This is the foot frame of a benchtop laboratory machine, 200 a year. Measure x from the back of the machine's column, y from the middle and z from the bench. The column stands on two hollow seats for a 22 mm bar, with axes at y = ±121.5 and z = 20.5, from x = 4 to 54; an M5 countersunk screw enters each from outside at x = 29. It passes through an aluminium core, 18.7 mm across and 24 long, that lies inside the bar there and is drilled and countersunk to match. A deck 254 mm wide lies on top at z = 31.5, its front edge at x = 400.5 with 53 mm corners, on 3 mm pins at x = 85 and 275. A drip tray hangs below at z = 9.5 on ST4.8 tapping screws at x = 100 and 338; pins and screws are at y = ±121.5. The front feet sit at x = 338 and each push up with 125 N at worst. Diesel drips on it, and there is free room to x = 450.

Seats, deck and tray all call for a 22 mm round, so one S235 steel tube bent to a U joins them without a weld. Its legs run in the seats, and its front crosses at x = 397. With 48 mm centreline corners the tube's crest follows the deck's edge a few millimetres inside it, so the deck is carried round three sides.

The worst bending is where a leg leaves its seat: 125 N × (338 − 54) mm = 35.5 N m. With a 1.5 mm wall the section has 464 mm³, which gives 77 MPa. The first pin hole sees about the same, far below yield. That wall also gives the tapping screws about one turn of thread.

The M5 holes go right across each leg and are countersunk on the outside only. The countersink cuts through the 1.5 mm wall, so the head also seats in the core, which keeps the screw from crushing the tube. Pin holes (3 mm) pierce just the upper wall, and the tray's 3.8 mm pilots just the lower. All are drilled after bending, so bend error does not shift them. Powder coat keeps off diesel and rust.

The part in build123d (millimetres):

```python
"""Base tube. x and y are the brief's; z = 0 is the tube's axis, 20.5 above the bench."""

from build123d import *

CLEAR = {2.5: 2.9, 3: 3.4, 4: 4.5, 5: 5.5}
SINK = {3: 6.8, 5: 11.2}  # countersinks for ISO 10642
PILOT = 3.8  # for ST4.8 tapping screws
DOWEL = 3
TUBE_D, TUBE_WALL, TUBE_R = 22, 1.5, 48
TUBE_START = 1.5
TUBE_FRONT = 397
TUBE_Y = 121.5
TUBE_BOLT_X = 29
FOOT_X = 338
DECK_PINS = [(x, s * TUBE_Y) for x in (85, 275) for s in (-1, 1)]
TRAY_SCREW_X = 100
TRAY_HOLES = [(x, s * TUBE_Y) for x in (TRAY_SCREW_X, FOOT_X) for s in (-1, 1)]
CUT = Mode.SUBTRACT
LOW = (Align.CENTER, Align.CENTER, Align.MIN)
HIGH = (Align.CENTER, Align.CENTER, Align.MAX)


def across_x(x):
    """A plane at x whose points are (y, z)."""
    return Plane.YZ.offset(x)


def across_y(y):
    """A plane at y whose points are (x, z); it faces -y."""
    return Plane.XZ.offset(-y)


def level(z):
    return Plane.XY.offset(z)


def pins(plane, points, d, length, mode=Mode.ADD):
    """Cylinders that stand on the plane; a negative length goes into it."""
    with Locations(plane), Locations(*points):
        Cylinder(d / 2, abs(length), align=LOW if length > 0 else HIGH, mode=mode)


def holes(plane, points, d, length):
    pins(plane, points, d, length, CUT)


def sinks(plane, points, m, way=-1):
    with Locations(plane), Locations(*points), Locations(Rot(0 if way > 0 else 180, 0, 0)):
        Cone(SINK[m] / 2, 0, SINK[m] / 2, align=LOW, mode=CUT)


with BuildPart() as p:
    with BuildLine() as path:
        FilletPolyline((TUBE_START, -TUBE_Y), (TUBE_FRONT, -TUBE_Y), (TUBE_FRONT, TUBE_Y), (TUBE_START, TUBE_Y), radius=TUBE_R)
    with BuildSketch(across_x(TUBE_START)):
        with Locations((-TUBE_Y, 0)):
            Circle(TUBE_D / 2)
            Circle(TUBE_D / 2 - TUBE_WALL, mode=CUT)
    sweep(path=path.line)
    outside = TUBE_Y + TUBE_D / 2
    holes(across_y(outside), [(TUBE_BOLT_X, 0)], CLEAR[5], 2 * outside)
    for side in (-1, 1):
        sinks(across_y(side * outside), [(TUBE_BOLT_X, 0)], 5, side)
    holes(level(0), DECK_PINS, DOWEL, TUBE_D)
    holes(level(0), TRAY_HOLES, PILOT, -TUBE_D)

result = p.part
```
